The seat frame of a folding wheelchair is a hoop of 19 × 2 mm aluminium tube. At its rear left end it needs an eye to hinge on the backrest.

Take the hinge axis and the chair's centre plane as datum. The tube ends 18 mm ahead of the axis and 18 mm below it, 177 mm from the centre, pointing rearward. The eye will be welded to it. The backrest's link has its face 187 mm out, and a 1 mm shim lies against it.

The pivot is a 10 mm shoulder screw put in from the centre side. Its head, 16 mm across, fills the space from 157.5 to 164.5 mm out, close to the rider's clothes. Bushes are 12 mm outside with an 18 mm flange, 1 mm thick.

A rider of 100 kg who drops onto the rear edge loads the two eyes with twice his or her weight, which puts 1000 N on this eye.

The eye has to climb from the tube to the axis within 18 mm and cover a screw head as well. That is an awkward shape to mill, so it is an A356 investment casting, welded to the hoop and hardened with it.

A solid 19 mm neck continues the tube and curves up into a round knuckle, 30 mm across. 1000 N on an 18 mm lever is 18 N·m, only 27 MPa in the neck.

The bearing part is 15.8 mm wide, reamed to 12 for a bush from each side. With the outer flange and the shim, 0.1 mm is left to the link. On the inner side the knuckle reaches on to 156 mm from the centre as a collar with an 18.5 mm well. The bush flange and the screw head go in there, and the head ends 1.5 mm below the rim. A 4.5 mm radius keeps that rim from catching clothes.

The part in CadQuery (millimetres):

```python
"""Left seat eye. The origin is on the hinge axis, 177 mm left of the chair's centre plane; x runs rearward, y to the rider's right, z up."""

import cadquery as cq

HOOP_D = 19
HOOP_Z = -18
HOOP_REAR = -18
EYE_D, EYE_W, EYE_REACH, EYE_EDGE, EYE_WELL = 30, 15.8, 21, 4.5, 18.5  # a knuckle, which reaches inward over its screw's head


def seat_eye_casting():
    """A round knuckle on a neck that curves down to the hoop."""
    half = EYE_W / 2
    neck = (
        cq.Workplane("YZ", origin=(HOOP_REAR, 0, 0))
        .moveTo(0, HOOP_Z)
        .circle(HOOP_D / 2)
        .revolve(80, (0, 0, 0), (-1, 0, 0))
    )
    knuckle = (
        cq.Workplane("XZ", origin=(0, -half, 0))
        .circle(EYE_D / 2)
        .extrude(-(half + EYE_REACH))
        .faces(">Y").edges().fillet(EYE_EDGE)
        .faces("<Y").edges().fillet(1.5)
    )
    outer_face = cq.Workplane("XZ", origin=(0, -half, 0)).circle((EYE_D - 4) / 2).extrude(HOOP_D - half)
    well = cq.Workplane("XZ", origin=(0, half, 0)).circle(EYE_WELL / 2).extrude(-(EYE_REACH - half))
    return neck.union(knuckle).cut(outer_face).cut(well)


def make_left_seat_eye():
    bore = cq.Workplane("XZ").circle(12 / 2).extrude(EYE_W, both=True)
    return seat_eye_casting().cut(bore)


result = make_left_seat_eye()
```
